A spring barrel pulls this part round by a chain 0.8 mm thick, and the part must turn the barrel's fading pull into a nearly even torque, about 0.3 N m, for at least six turns. The chain runs at 20.9 mm radius on the barrel, whose torque falls from 1.01 to 0.48 N m over 2.9 turns; seen from above, both turn anticlockwise as the chain draws off, and its last end, a small hook, must hold 23 N. Measured up from the bedplate, the part sits on a 5.02 mm steel arbor between a stop finger that ends at 5.6 mm and a wheel that starts at 18.5 mm. Up to 7.2 mm a stop blade comes within 7.5 mm of the axis, and above that 15 mm is free; twelve are needed a year.

The barrel's torque halves, so the chain's radius has to double. I turn a brass cone from 5.9 to 12.6 mm radius over 12 mm, with a 0.8 mm rim, and ream it 5 mm for a press fit. In a groove 0.9 mm deep the chain's centre runs from 5.9 to 11.9 mm. That gives 48.3 N x 5.9 = 0.285 N m wound and 23.1 N x 11.9 = 0.275 N m run down. A straight cone peaks at 0.34 N m between them; a hollow curve would flatten that, but is harder to turn.

The groove is 1 mm wide at 1.6 mm lead, which leaves lands of 0.6 mm and room for seven turns. It is left-hand, with the small end down, clear of the blade. A disc cutter mills it, starting from a slot near the large end. A 1 mm pin stands across that slot for the chain's hook, held above and below, so 23 N puts only 15 MPa of shear on it.

The part in FreeCAD (millimetres):

```python
"""Fusee; z = 0 is its small end, 5.6 mm above the bedplate. The groove ends in a slot with a pin across it. The chain's hook lies round that pin, and holds the set-up when all has run down."""

import FreeCAD as App
import Part
from FreeCAD import Vector
from math import asin, atan2, ceil, cos, degrees, dist, radians, sin


def polar(r, angle, centre=(0, 0)):
    return (centre[0] + r * cos(radians(angle)), centre[1] + r * sin(radians(angle)))


def bearing(p, q):
    return degrees(atan2(q[1] - p[1], q[0] - p[0]))


GAP = 0.05
GREAT_WHEEL, CAM_PINION = (0.5, 64, -0.3), (0.5, 16, 0.3)


def centres(a, b):
    return a[0] * (a[1] + b[1]) / 2


CAMS = (-21, -13)
BARREL = (9, 30)
FUSEE = polar(centres(GREAT_WHEEL, CAM_PINION), 114, CAMS)
BARREL_D = 41
CONE_L = 12
CONE_RIM = 0.8
CONE_SMALL = 5.9
CONE_LARGE = 12.6
CONE_BORE = 5
GROOVE_LEAD = 1.6
GROOVE_W = 1
GROOVE_DEPTH = 0.9
CHAIN_LEAVES = bearing(FUSEE, BARREL) - 90 - degrees(asin((BARREL_D / 2 - 6) / dist(FUSEE, BARREL)))
CHAIN_TURNS = 5
CHAIN_LOW = (2 - CHAIN_LEAVES / 360) * GROOVE_LEAD
CHAIN_END = CHAIN_LOW + CHAIN_TURNS * GROOVE_LEAD
CHAIN_PIN, CHAIN_PIN_AT, HOOK_SLOT_D, HOOK_SLOT_R = (1, 3), polar(9.7, CHAIN_LEAVES), 12, 8.5


def rod(start, way, length, d):
    """A cylinder from start along way: a hole to subtract, or a pin."""
    return Part.makeCylinder(d / 2, length, Vector(*start), Vector(*way))


def groove_root(z):
    return CONE_SMALL + (CONE_LARGE - CONE_SMALL) * z / CONE_L - GROOVE_DEPTH


def fusee_blank():
    cone = Part.makeCone(CONE_SMALL, CONE_LARGE, CONE_L)
    rim = rod((0, 0, CONE_L), (0, 0, 1), CONE_RIM, CONE_LARGE * 2)
    bore = rod((0, 0, 0), (0, 0, 1), CONE_L + CONE_RIM, CONE_BORE)
    return cone.fuse(rim).cut(bore)


HOOK_SLOT_AT = polar(HOOK_SLOT_R + HOOK_SLOT_D / 2, CHAIN_LEAVES)

fusee = fusee_blank()
for turn in range(ceil(CHAIN_END / GROOVE_LEAD) + 1):
    sections = []
    for k in range(25):
        z = CHAIN_END - (turn + k / 24) * GROOVE_LEAD
        r, low, high = groove_root(z), z - GROOVE_W / 2, z + GROOVE_W / 2
        angle = CHAIN_LEAVES + 15 * k
        corners = [(r, low), (r + 2, low), (r + 2, high), (r, high), (r, low)]
        sections.append(Part.makePolygon([Vector(*polar(radius, angle), height) for radius, height in corners]))
    fusee = fusee.cut(Part.makeLoft(sections, True, False, False, 8))
fusee = fusee.cut(rod((*HOOK_SLOT_AT, CHAIN_END - GROOVE_W / 2 - GAP), (0, 0, 1), GROOVE_W + 2 * GAP, HOOK_SLOT_D))
fusee = fusee.cut(rod((*CHAIN_PIN_AT, CONE_L + CONE_RIM), (0, 0, -1), CHAIN_PIN[1], CHAIN_PIN[0]))

result = fusee
Part.show(result)
```
